- Body of an ionizing air bar: ducts air to six emitters and holds the electronics. 5,000 a year.
- Datum: mid-length x, centre plane y, emitter rims z = 0.
- Caps at x ±171, sleeves at least 32.5 mm wide inside; 2.9 mm tapping screws at y ±11.5, z 10.8 and 24.5; gaskets 18.2 × 17.2 mm at z 15.5.
- Sockets at x ±25, ±75, ±125, from below: 14 mm body, 17 × 1 mm keyed flange at z 6.5.
- Rail from z 53.5: channels at y 12.3–13.9, widening to 14.7 above z 54.5.
- Side strips 7 × 0.46 mm, z 15, 5 mm visible.
- Live bus 8 × 0.76 mm in the duct's top; 6 mm terminal at x 135.
- Board 1.6 mm, rear face y −4.9, foot z 24.5.
- Rear M3 screws: x −35.5, 44.5, z 37.5.
- Front plugs, z 31: 4.2 mm at x −123, −110.5; 3.2 mm at −100.5 to −76.5, pitch 8.
- 0.6 MPa proof; ±5.5 kV; 0–50 °C.

The duct must be airtight along 342 mm and insulate a live bus, so the body is one ABS V0 extrusion with a single seamless hollow. The walls beside the electronics are 2 mm and the duct walls 2.5 mm. The duct floor between sockets, 14 mm wide, sees about 0.6 × 14²/12 × 6/2.5² = 9.4 MPa.

Everything that runs lengthwise is in the section: undercut strip grooves, a bus slot with a 6.4 mm mouth, the board's groove, open 2.3 mm screw ports and two hooks for the rail. The top stays open, so the electronics go in from above.

Only local features are machined. Each socket gets a 14.2 mm hole and a flange recess, which leave 0.1 mm all round for cement. The terminal gets a spot face and a 7.5 mm O-ring seat, which squeezes a 1 mm cord by 25%. Round holes take the panel plugs and module screws.

CAD program (CadQuery, mm):

```python
"""Housing."""

import cadquery as cq

PITCH, NOZZLES = 50, 6
NOZZLE_X = [PITCH * (i - (NOZZLES - 1) / 2) for i in range(NOZZLES)]
END = 171  # half the housing's length
HALF = 16  # half the width
BOTTOM, SEAM, TOP = 6.5, 53.5, 57.5
LOW_R = 3
WALL, PLAY = 2, 0.2
SLIDE = 0.4  # play where something slides along an extrusion
BOND = 0.2  # on the diameter of glued seats
INNER = HALF - WALL
DUCT_W, DUCT_R, DUCT_WALL, ROOF = 14, 4, 2.5, 24.5
FLOOR, CEILING, DUCT_Z = BOTTOM + DUCT_WALL, ROOF - DUCT_WALL, (BOTTOM + ROOF) / 2
RING_ROOM = 1.4  # length of a gland for an O-ring of 1 mm cord
SLOT_H = 4.5
RAIL_WALL = 1.5
RAIL_Z = TOP - SLOT_H - 2 * RAIL_WALL
HOOK_Y, HOOK_T, HOOK_LIP = 12.5, 1.2, 1
HOOK_TOP = SEAM + 2 * HOOK_LIP + SLIDE
PILOT_D = 2.3
CLEAR_D = 3.4
SCREW_Y = 11.5
LOW_Z = 10.8
BOSS_H = 6
STRIP_Z, STRIP_SEEN = 15, 5
STRIP_W = 7
STRIP_Y = 14.2
GROOVE_T = 0.8
LUG_H = 1.8
SOCKET_D = 14
SOCKET_H = 6.5
FLANGE_D = 17
FLANGE_T = 1
KEY_D = 6.2
KEY_X = 7
BUS_W = 8
BUS_SLOT = 1.1
BUS_MOUTH = 6.4
FEED_X, FEED_D, FEED_SEAT_D = 135, 6, 7.5  # an O-ring 6 x 1 seals between the two diameters
SPOT_D, FEED_Z = 14, ROOF - 0.3  # spot face under the terminal and its boot
MODULE_L = 100
MODULE_H = 20
MODULE_HOLES = 80
PANEL_Z, BUTTON_X, WINDOW_X = 31, -123, -110.5
LAMP_X = [-100.5 + 8 * i for i in range(4)]
LENS_D, BUTTON_D = CLEAR_D, 4.4  # holes in the wall
PANEL_HOLES = [(BUTTON_X, BUTTON_D), (WINDOW_X, BUTTON_D)] + [(x, LENS_D) for x in LAMP_X]
SWITCH_H = 6
BUTTON_GAP = 0.5
BOARD_L, BOARD_T, BOARD_PLAY, GUIDE_H, GUIDE_T = 125, 1.6, 0.5, 1.5, 1.2
BOARD_Y = -INNER + FLANGE_T + BUTTON_GAP + SWITCH_H + BOARD_T  # its rear face
MODULE_X, MODULE_Z = -END + BOARD_L + BOARD_PLAY + MODULE_L / 2, ROOF + (BOSS_H + MODULE_H) / 2
MODULE_SCREW_X = [MODULE_X + side * MODULE_HOLES / 2 for side in (-1, 1)]


def band(y0, y1, z0, z1):
    """A bar of the housing's length between its four sides."""
    return cq.Workplane(origin=(0, (y0 + y1) / 2, (z0 + z1) / 2)).box(2 * END, y1 - y0, z1 - z0)


def end_plane(y=0, z=0):
    """The plane of the housing's left end, facing along it."""
    return cq.Workplane("YZ", origin=(-END, y, z))


def housing_bar():
    """The housing as extruded, before its holes."""
    duct_side, front, rear = DUCT_W / 2 + DUCT_WALL, BOARD_Y - BOARD_T - PLAY, BOARD_Y + PLAY
    # Electronics room, and the hook for the rail
    room = (
        end_plane()
        .polyline([(0, STRIP_Z), (duct_side, STRIP_Z), (duct_side, 13), (HOOK_Y, 13), (HOOK_Y, ROOF), (INNER, ROOF),
                   (INNER, RAIL_Z), (HOOK_Y, RAIL_Z + 1.5), (HOOK_Y, SEAM), (0, SEAM)])
        .close()
        .extrude(2 * END)
    )
    side = (
        band(0, HALF, BOTTOM, SEAM)
        .edges("|X and >Y and <Z").fillet(LOW_R)
        .cut(room)
        .union(band(HOOK_Y, HOOK_Y + HOOK_T, SEAM, HOOK_TOP))
        .union(band(HOOK_Y, HOOK_Y + WALL, HOOK_TOP - HOOK_LIP, HOOK_TOP))
    )
    # Undercut groove for the ground strip
    groove_h = STRIP_W + SLIDE
    side = (
        side
        .cut(band(STRIP_Y, HALF, STRIP_Z - STRIP_SEEN / 2, STRIP_Z + STRIP_SEEN / 2))
        .cut(band(STRIP_Y, STRIP_Y + GROOVE_T, STRIP_Z - groove_h / 2, STRIP_Z + groove_h / 2))
    )
    # open screw ports round the duct
    boss = band(duct_side, HALF, ROOF - BOSS_H / 2, ROOF + BOSS_H / 2).edges("|X").fillet(1.5)
    side = (
        side
        .cut(end_plane(SCREW_Y, LOW_Z).circle(PILOT_D / 2).extrude(2 * END))
        .cut(band(SCREW_Y - 0.6, SCREW_Y + 0.6, LOW_Z, LOW_Z + 3))
        .union(boss)
        .cut(end_plane(SCREW_Y, ROOF).circle(PILOT_D / 2).extrude(2 * END))
        .cut(band(SCREW_Y - 3, SCREW_Y, ROOF - 0.6, ROOF + 0.6))
    )
    # Air duct, with the board's groove on it and the slot for the bus in it
    duct = band(-duct_side, duct_side, BOTTOM, ROOF).edges("|X").fillet(DUCT_R + DUCT_WALL)
    bore = band(-DUCT_W / 2, DUCT_W / 2, FLOOR, CEILING - 2 * BUS_SLOT).edges("|X").fillet(DUCT_R)
    return (
        side.mirror("XZ", union=True)
        .union(duct)
        .union(band(front - GUIDE_T, rear + GUIDE_T, CEILING - BUS_SLOT, ROOF + GUIDE_H))
        .cut(band(front, rear, ROOF, ROOF + GUIDE_H))
        .cut(bore)
        .cut(band(-BUS_MOUTH / 2, BUS_MOUTH / 2, DUCT_Z, CEILING))
        .cut(end_plane(0, CEILING - BUS_SLOT / 2).slot2D(BUS_W + BUS_SLOT, BUS_SLOT).extrude(2 * END))
    )


def flange(x, grow=0):
    """A socket's flange, with the ear that keys it."""
    key_d = KEY_D + 2 * grow
    ear = cq.Workplane(origin=(x + KEY_X / 2, 0, BOTTOM)).slot2D(KEY_X + key_d, key_d).extrude(FLANGE_T)
    return cq.Workplane(origin=(x, 0, BOTTOM)).circle(FLANGE_D / 2 + grow).extrude(FLANGE_T).union(ear)


housing = housing_bar()
for x in NOZZLE_X:  # socket seats
    socket = cq.Workplane(origin=(x, 0, BOTTOM)).circle((SOCKET_D + BOND) / 2).extrude(SOCKET_H + LUG_H)
    housing = housing.cut(flange(x, BOND / 2)).cut(socket)

# HV feed-through
housing = (
    housing
    .cut(cq.Workplane(origin=(FEED_X, 0, FEED_Z)).circle(SPOT_D / 2).extrude(2 * GUIDE_H))
    .copyWorkplane(cq.Workplane("XY", origin=(0, 0, FEED_Z)))
    .pushPoints([(FEED_X, 0)])
    .cboreHole(FEED_D + PLAY, FEED_SEAT_D, RING_ROOM, DUCT_WALL)
)

for x, d in PANEL_HOLES:
    housing = housing.cut(cq.Workplane("XZ", origin=(x, -INNER, PANEL_Z)).circle(d / 2).extrude(WALL))

for x in MODULE_SCREW_X:  # module screws
    housing = housing.cut(cq.Workplane("XZ", origin=(x, HALF, MODULE_Z)).circle(CLEAR_D / 2).extrude(WALL))

result = housing
```
